A fixed 2 mm steel pin carries two gears in a servo, and its upper end needs a seat in the nylon top housing that stands about 200 N sideways at stall; 100,000 seats are needed a year. Measured upward from the housing's boss face, which is 8.2 mm across, the pin reaches 1.4 mm with a 0.2 mm chamfer at its tip, and the outside of the housing lies at 1.9 mm or more, and at 2.5 mm within a bump 4.6 mm across over the pin. The pin must slip in blind when the housing is lowered, and the hub of a turning gear, 4 mm across, rubs lightly on the seat's lower face in grease.

Straight in nylon, the pin would press with 200 / (2 x 1.1) = 91 MPa and work its hole loose. A brass seat takes that and spreads it: over 6 x 1.1 mm plus 3 x 0.5 mm the nylon sees about 25 MPa.

The main body is 6 mm across and 1.1 mm long, which leaves 0.8 mm of housing above it. That is too short to hold the pin's tip, and a longer body would nearly break through. So only a 3 mm nose goes on for another 0.5 mm, under the bump, and the bore runs through both.

It is turned from bar and knurled, so nylon flows into the knurl when the seat is pressed in hot. The bore is reamed to 2.015 mm for a close slip fit, with a 0.1 mm lead-in to find the pin. The flat lower face is the gear's thrust face, and greased brass suits a steel hub.

CAD program (CadQuery, mm):

```python
"""Pin insert."""

import cadquery as cq

BORE_LEAD_IN = 0.1
CENTRE_PIN_D = 2
INSERT_PLAY = 0.015
PIN_INSERT = (6, 1.1)
PIN_INSERT_NOSE = (3, 0.5)


def make_pin_insert():
    """A brass seat for a gear pin, knurled outside, with its open face on z = 0"""
    d, length = PIN_INSERT
    nose_d, nose_length = PIN_INSERT_NOSE
    seat = cq.Workplane("XY").circle(d / 2).extrude(length).edges(">Z").chamfer(BORE_LEAD_IN)
    nose = cq.Workplane("XY").circle(nose_d / 2).extrude(length + nose_length)
    return (
        seat.union(nose)
        .faces(">Z").workplane().hole(CENTRE_PIN_D + INSERT_PLAY)
        .faces("<Z").edges(cq.selectors.RadiusNthSelector(0)).chamfer(BORE_LEAD_IN)
    )


result = make_pin_insert()
```
